- Housing of a thin two-jaw air gripper for a robot wrist, so light; 400 a year, no dedicated tools.
- Datum: centre, back face, underside of gripper (x, y, z; front is −y).
- Piston: sealed for a 75×24 bore centred at y −16.5, stopping against z 32; 0.8 MPa.
- Plungers: Ø11 at x ±22, y −13, up to z 77, sealed by 10.82×1.78 X-rings; their slanting teeth move the jaws, which press each plunger sideways with 570 N.
- Jaws on z 62: foot 20×9.92, its back at y −15.04, neck 13.5; 400 N each at y −47.
- Bottom cover, z 0–5.5: spigot 76.9×25.9 up to z 10.5, M4 bolts at 82×21.
- Robot: M5 at 72×32 around z 62, 5 mm dowels 72 apart; on top, M6 86 apart, 6 mm dowels 22 apart, y −10.
- M5 air fittings at the right end; purge air and M6×0.75 grease nipple for the jaws; two 6×3 T-groove switches 10.2 apart; centre plate on M2.5 at 14×27.
- Proximity-switch brackets: M4 in the front at x ±39, z 37.
- Set-screw plugs: M3 in the three spare air ports in the back, M4 and M6 in the purge drillings.

Cylinder and jaw guide run at right angles, and 400 a year pays for no die, so I mill one block of 6061-T6 from six sides. Hard anodising gives the slot and bores a wearing face; dowel and rod holes are cut 0.03 mm large for the coat.

The cylinder section is 33 mm thick, which leaves 4.5 mm of wall beside the bore. The mouth is stepped out to 26 mm, so the piston's ring passes the lower air port without touching its edge. There the wall is 3.5 mm and sees at most 0.75 x 0.8 x 51² / 3.5² = 127 MPa.

The rod bores run on to z 78, behind the slot. Their centres lie 2 mm behind its floor, so the wall still wraps 220° of each plunger and takes its side force. Before coating, the slot has 0.08 mm of play at the neck and in the foot's thickness, of which the coats leave 0.035 mm or more; across its width the foot has 0.5 mm. A groove in its floor carries grease and stops 2 mm short of the rod bores.

The model, in CadQuery:

```python
"""Body."""

from math import radians, tan

import cadquery as cq


class Drilling:
    """A drilled hole; its first `length` is tapped (with a pitch) or reamed (without) to `size`."""

    def __init__(self, drill, deep, size=0, length=0, pitch=0, mouth=0):
        self.drill = drill
        self.deep = deep
        self.size = size
        self.length = length
        self.pitch = pitch
        self.mouth = mouth  # diameter of the 90 degree countersink

    def to_depth(self, deep):
        """The same hole, drilled to another depth."""
        return Drilling(self.drill, deep, self.size, self.length, self.pitch, self.mouth)


DRILL_POINT = 140
SIDES = (1, -1)
EDGE = 0.5  # chamfer on the body
FINE_EDGE = 0.3  # chamfer on the screw seats and the nipple's notch
BROKEN_EDGE = 0.2  # chamfer on the switch rail
LEAD_ANGLE = 30  # lead-ins of the cylinder, which its seals pass
ANODISE_ROOM = 0.03
LENGTH, HEIGHT, OVERALL = 98, 83, 37.2
BAND_THICK, BAND_HIGH = 36, 42
BAND_CHAMFER, END_CHAMFER = 2, 1
BAND_Z = HEIGHT - BAND_HIGH
JAW_Z = HEIGHT - BAND_HIGH / 2
BARREL_THICK, BARREL_FRONT = 33, 87
BASE_LONG, BASE_THICK = 94, 5.5
PLAY = 0.08  # of the flat sliding fits before coating; the coats leave 0.035 or more
PAD_WIDE, FOOT_WIDE = 13.5, 20
SLOT_FLOOR, SLOT_DEEP = 15, 10
SLOT_Y = -SLOT_FLOOR - SLOT_DEEP / 2
SLOT_NECK, SLOT_WIDE = PAD_WIDE + PLAY, FOOT_WIDE + 0.5
AXIS_Y = -BARREL_THICK / 2
BORE_LONG, BORE_WIDE, CEILING_Z = 75, 24, 32
BORE_STRAIGHT = BORE_LONG - BORE_WIDE
MOUTH_WIDE, MOUTH_Z, BORE_LEAD = 26, 13, 0.8
ROD_D, ROD_X = 11, 22
ROD_BACK = 2  # behind the slot's floor: the bore wraps 220 degrees of the plunger and takes its side force
ROD_Y = ROD_BACK - SLOT_FLOOR
ROD_BORE = Drilling(10.8, 47, ROD_D + ANODISE_ROOM, 46, mouth=12)
ROD_BORES = [(s * ROD_X, ROD_Y, CEILING_Z) for s in SIDES]
ROD_GLAND = 1.55
ROD_GROOVE = 2.4
ROD_SEAL_Z = 35
RAIL_WIDE, RAIL_TOP = 21.8, 35
SWITCH_X, SWITCH_MOUTH, SWITCH_WIDE, SWITCH_HIGH = 5.1, 3.4, 6, 3
POCKET_LONG, POCKET_WIDE, POCKET_DEEP = 30.5, 8, 0.5
POCKET_Y, POCKET_Z = POCKET_DEEP - BARREL_THICK, RAIL_TOP + POCKET_WIDE / 2
COVER_PITCH = (14, 27)
SEAT_WIDE, SEAT_Y = 22.5, -35
COVER_SPOTS = [(s * COVER_PITCH[0] / 2, t * COVER_PITCH[1] / 2) for s in SIDES for t in (s, -s)]
COVER_TAP = Drilling(2.05, 7.5, 2.5, 6, 0.45, 3.2)
COVER_TAPS = [(x, SEAT_Y, JAW_Z + z) for x, z in COVER_SPOTS]
FIX_PITCH, FIX_SINK, FIX_SINK_DEEP = (72, 32), 8, 7.5
FIX_TAP = Drilling(4.2, 30, 5, 10, 0.8, 5.6)
FIX_TAPS = [(s * FIX_PITCH[0] / 2, 0, JAW_Z + t * FIX_PITCH[1] / 2) for s in SIDES for t in (s, -s)]
BACK_PIN = Drilling(4.8, 7, 5 + ANODISE_ROOM, 6, mouth=5.6)  # for ISO 2338 dowels
BACK_PINS = [(s * FIX_PITCH[0] / 2, 0, JAW_Z) for s in SIDES]
TOP_Y, TOP_TAP_X, TOP_PIN_X = -10, 43, 11
TOP_TAP = Drilling(5, 15, 6, 12, 1, 6.7)
TOP_TAPS = [(s * TOP_TAP_X, TOP_Y, HEIGHT) for s in SIDES]
TOP_PIN = Drilling(5.8, 9, 6 + ANODISE_ROOM, 8, mouth=6.7)
TOP_PINS = [(s * TOP_PIN_X, TOP_Y, HEIGHT) for s in SIDES]
BRACKET_X, BRACKET_Z = 39, 37
BRACKET_TAP = Drilling(3.3, 8, 4, 6, 0.7, 4.5)
BRACKET_TAPS = [(s * BRACKET_X, -BARREL_THICK, BRACKET_Z) for s in SIDES]
CLOSE_Z, OPEN_Z, PURGE_Y, PURGE_Z, CROSS_X = 11.5, 34.5, -6, 40, 11
PORT = Drilling(4.2, 7, 5, 5.5, 0.8, 6.2)
PORTS = [(LENGTH / 2, AXIS_Y, z) for z in (CLOSE_Z, OPEN_Z)]
PURGE_PORT = PORT.to_depth(LENGTH / 2 - CROSS_X)
PURGE_PORT_AT = (LENGTH / 2, PURGE_Y, PURGE_Z)
CROSS_HOLE = Drilling(3.3, 25.5, 4, 6, 0.7, 4.4)
CROSS_HOLE_AT = (CROSS_X, POCKET_Y, PURGE_Z)
WELL_X, BACK_PURGE_X = 34, 28
PASSAGE = Drilling(2.5, LENGTH / 2 - WELL_X)
WELL, WELL_AT = Drilling(5, 4.5), (WELL_X, AXIS_Y, CEILING_Z)
BACK_PORT = Drilling(2.5, 10, 3, 4, 0.5, 3.4)
BACK_PORTS = [
    (BACK_PORT, (WELL_X, 0, CLOSE_Z)),
    (BACK_PORT.to_depth(-AXIS_Y), (WELL_X, 0, OPEN_Z)),
    (BACK_PORT.to_depth(-PURGE_Y), (BACK_PURGE_X, 0, PURGE_Z)),
]
RISER, RISER_AT = Drilling(5, 20, 6, 7.7, 1, 6.4), (CROSS_X, SLOT_Y, CEILING_Z)
CHANNEL_D, CHANNEL_WIDE, CHANNEL_DROP = 19, 6, 2  # leads the purge air to the room between the jaws
BYPASS_D, BYPASS_HIGH, BYPASS_AT = 10.5, 4, (ROD_X, ROD_Y + 1, PURGE_Z)
NOTCH_WIDE, NIPPLE_Y = 12, -8
NOTCH_DEEP = 10.5
NIPPLE_TAP = Drilling(5.2, 16.5, 6, 5.5, 0.75, 6.4)  # for a JIS B 1575 nipple, M6 x 0.75
NIPPLE_AT = (0, NIPPLE_Y, HEIGHT - NOTCH_DEEP)
GREASE_LONG, GREASE_WIDE, GREASE_DEEP, GREASE_Z = 29, 5, 2.5, JAW_Z - 4
GREASE_HOLE, GREASE_HOLE_AT = Drilling(3.3, SLOT_FLOOR + NIPPLE_Y), (0, -SLOT_FLOOR, GREASE_Z)
BASE_PITCH = (82, 21)
BASE_SPOTS = [(s * BASE_PITCH[0] / 2, t * BASE_PITCH[1] / 2) for s in SIDES for t in (s, -s)]
BASE_TAP = Drilling(3.3, 11.5, 4, 9, 0.7, 4.5)
BASE_TAPS = [(x, AXIS_Y + y, BASE_THICK) for x, y in BASE_SPOTS]
BASE_CHAMFER = (BASE_LONG - BARREL_FRONT) / 2
BARREL_CHAMFER = (LENGTH - BARREL_FRONT) / 2
BARREL_OUTLINE = [
    (EDGE - BASE_LONG / 2, 0),
    (-BASE_LONG / 2, -EDGE),
    (-BASE_LONG / 2, BASE_CHAMFER - BARREL_THICK),
    (-BARREL_FRONT / 2, -BARREL_THICK),
    (BARREL_FRONT / 2, -BARREL_THICK),
    (LENGTH / 2, BARREL_CHAMFER - BARREL_THICK),
    (LENGTH / 2, -EDGE),
    (LENGTH / 2 - EDGE, 0),
]
RIGHT = (1, 0, 0)
BACK = (0, 1, 0)
FRONT = (0, -1, 0)
UP = (0, 0, 1)
DOWN = (0, 0, -1)


def on_face(at, looks):
    """A place on a face, with z out of the face."""
    return cq.Plane(origin=at, normal=looks).location


def turned(corners, places, looks):
    """Cutters turned from a half section (radius, height), one at each of the places."""
    tool = cq.Workplane("XZ").polyline(corners).close().revolve(360, (0, 0), (0, 1)).val()
    return cq.Workplane().newObject([tool.moved(on_face(at, looks)) for at in places])


def drill(hole, places, looks):
    """The cutters of a Drilling at each of the places."""
    r, wide = hole.drill / 2, (hole.size or hole.drill) / 2
    rim = max(hole.mouth / 2, wide)
    point = r / tan(radians(DRILL_POINT / 2))
    corners = [(0, 0), (rim, 0), (wide, wide - rim)]
    if hole.size:
        corners += [(wide, -hole.length), (r, -hole.length)]
    corners += [(r, -hole.deep), (0, -hole.deep - point)]
    return turned(list(dict.fromkeys(corners)), places, looks)


def counterbore(d, deep, places, looks, edge=FINE_EDGE):
    """The cutters of a flat-bottomed seat with a chamfered mouth at each of the places."""
    r = d / 2
    return turned([(0, 0), (r + edge, 0), (r, -edge), (r, -deep), (0, -deep)], places, looks)


def oblong(wide, z):
    """A round-ended outline at height z, round the axis of the cylinder's bore."""
    return cq.Workplane(origin=(0, AXIS_Y, z)).slot2D(BORE_STRAIGHT + wide, wide)


def slot_outline(grow=0):
    """The T-slot's section as (y, z), open to the front."""
    lip, floor = -SLOT_FLOOR - SLOT_DEEP - grow, -SLOT_FLOOR + grow
    neck, wide = SLOT_NECK / 2 + grow, SLOT_WIDE / 2 + grow
    half = [(floor, wide), (lip, wide), (lip, neck), (-OVERALL - 2, neck)]
    return [(y, JAW_Z + z) for y, z in half] + [(y, JAW_Z - z) for y, z in reversed(half)]


# Guide band: its plan, trimmed by its end view and its front view
band = cq.Workplane(origin=(0, -BAND_THICK / 2, JAW_Z)).box(LENGTH, BAND_THICK, BAND_HIGH)
plan = band.edges("|Z and <Y").chamfer(END_CHAMFER).edges("|Z and >Y").chamfer(EDGE)
end_view = band.edges("|X and <Y").chamfer(BAND_CHAMFER).edges("|X and >Y and >Z").chamfer(EDGE)
front_view = band.edges("|Y and >Z").chamfer(END_CHAMFER)
body = plan.intersect(end_view).intersect(front_view)

# Cylinder section
body = body.union(
    cq.Workplane(origin=(0, 0, BASE_THICK)).polyline(BARREL_OUTLINE).close().extrude(BAND_Z - BASE_THICK)
)

# Switch rail with two T-grooves, and the pocket above it
rail_deep, rail_high = OVERALL - BARREL_THICK, RAIL_TOP - BASE_THICK
rail_plane = cq.Workplane(origin=(0, -BARREL_THICK - rail_deep / 2, BASE_THICK))
rail = (
    rail_plane.rect(RAIL_WIDE, rail_deep)
    .extrude(rail_high)
    .cut(
        cq.Workplane(origin=(0, -BARREL_THICK - SWITCH_HIGH / 2, BASE_THICK))
        .pushPoints([(s * SWITCH_X, 0) for s in SIDES])
        .rect(SWITCH_WIDE, SWITCH_HIGH)
        .extrude(rail_high)
    )
    .cut(
        cq.Workplane(origin=(0, -BARREL_THICK - rail_deep / 2, BASE_THICK))
        .pushPoints([(s * SWITCH_X, 0) for s in SIDES])
        .rect(SWITCH_MOUTH, rail_deep)
        .extrude(rail_high)
    )
)
body = body.union(rail).edges("<Y").chamfer(BROKEN_EDGE)
body = body.cut(
    cq.Workplane("XZ", origin=(0, POCKET_Y, POCKET_Z))
    .slot2D(POCKET_LONG, POCKET_WIDE)
    .extrude(OVERALL + POCKET_Y)
)

# T-slot, chamfered along its lips and round both ends, and the centre cover's seat
lips = [(y, JAW_Z + s * SLOT_NECK / 2) for y in (-BAND_THICK, -SLOT_FLOOR - SLOT_DEEP) for s in SIDES]
body = body.cut(cq.Workplane("YZ").polyline(slot_outline()).close().extrude(LENGTH, both=True))
body = body.cut(cq.Workplane("YZ").pushPoints(lips).polygon(4, 2 * EDGE).extrude(LENGTH, both=True))
for side in SIDES:
    body = body.cut(
        cq.Workplane("YZ", origin=(side * (LENGTH / 2 - EDGE), 0, 0))
        .polyline(slot_outline())
        .close()
        .workplane(offset=side * EDGE)
        .polyline(slot_outline(EDGE))
        .close()
        .loft(ruled=True)
    )
body = body.cut(
    cq.Workplane("XZ", origin=(0, SEAT_Y, JAW_Z)).rect(SEAT_WIDE, BAND_HIGH).extrude(OVERALL + SEAT_Y)
)

# Cylinder: bore, wider mouth, and a lead-in to each
slope = tan(radians(LEAD_ANGLE))
for wide, start, end, lead in (
    (BORE_WIDE, MOUTH_Z, CEILING_Z, BORE_LEAD),
    (MOUTH_WIDE, BASE_THICK, MOUTH_Z, EDGE),
):
    body = body.cut(oblong(wide, start).extrude(end - start))
    body = body.cut(oblong(wide + 2 * lead, start).extrude(lead / slope, taper=LEAD_ANGLE))
body = body.cut(drill(BASE_TAP, BASE_TAPS, DOWN))

# Rod bores with their seal grooves
body = body.cut(drill(ROD_BORE, ROD_BORES, DOWN))
body = body.cut(
    cq.Workplane(origin=(0, 0, ROD_SEAL_Z))
    .pushPoints([(x, y) for x, y, _ in ROD_BORES])
    .circle(ROD_D / 2 + ROD_GLAND)
    .extrude(ROD_GROOVE / 2, both=True)
)

# Fixing holes
body = (
    body.cut(drill(FIX_TAP, FIX_TAPS, BACK))
    .cut(counterbore(FIX_SINK, FIX_SINK_DEEP, [(x, -BAND_THICK, z) for x, _, z in FIX_TAPS], FRONT))
    .cut(drill(BACK_PIN, BACK_PINS, BACK))
    .cut(drill(TOP_TAP, TOP_TAPS, UP))
    .cut(drill(TOP_PIN, TOP_PINS, UP))
    .cut(drill(COVER_TAP, COVER_TAPS, FRONT))
    .cut(drill(BRACKET_TAP, BRACKET_TAPS, FRONT))
)

# Working air
body = (
    body.cut(drill(PORT, PORTS, RIGHT))
    .cut(drill(PASSAGE, PORTS, RIGHT))
    .cut(drill(WELL, [WELL_AT], DOWN))
)
for port, at in BACK_PORTS:
    body = body.cut(drill(port, [at], BACK))

# Purge air: gallery, relief, cross drilling, riser and channel
body = (
    body.cut(drill(PURGE_PORT, [PURGE_PORT_AT], RIGHT))
    .cut(cq.Workplane(origin=BYPASS_AT).circle(BYPASS_D / 2).extrude(BYPASS_HIGH / 2, both=True))
    .cut(drill(CROSS_HOLE, [CROSS_HOLE_AT], FRONT))
    .cut(drill(RISER, [RISER_AT], DOWN))
    .cut(
        cq.Workplane("XZ", origin=(CROSS_X / 2, SLOT_Y, JAW_Z - CHANNEL_DROP))
        .slot2D(CROSS_X + CHANNEL_D, CHANNEL_D)
        .extrude(CHANNEL_WIDE / 2, both=True)
    )
)

# Grease: the nipple's notch with its chamfer, the well, and the way to the jaws
for deep, grow, taper in ((NOTCH_DEEP, 0, 0), (FINE_EDGE, FINE_EDGE, 45)):
    notch_wide = NOTCH_WIDE + 2 * grow
    body = body.cut(
        cq.Workplane(cq.Plane(origin=(0, 0, HEIGHT), xDir=RIGHT, normal=DOWN))
        .slot2D(-2 * NIPPLE_Y + notch_wide, notch_wide, 90)
        .extrude(deep, taper=taper)
    )
body = body.cut(drill(NIPPLE_TAP, [NIPPLE_AT], UP)).cut(drill(GREASE_HOLE, [GREASE_HOLE_AT], FRONT))
body = body.cut(
    cq.Workplane("XZ", origin=(0, -SLOT_FLOOR, GREASE_Z))
    .slot2D(GREASE_LONG, GREASE_WIDE)
    .extrude(-GREASE_DEEP)
)

result = body
```
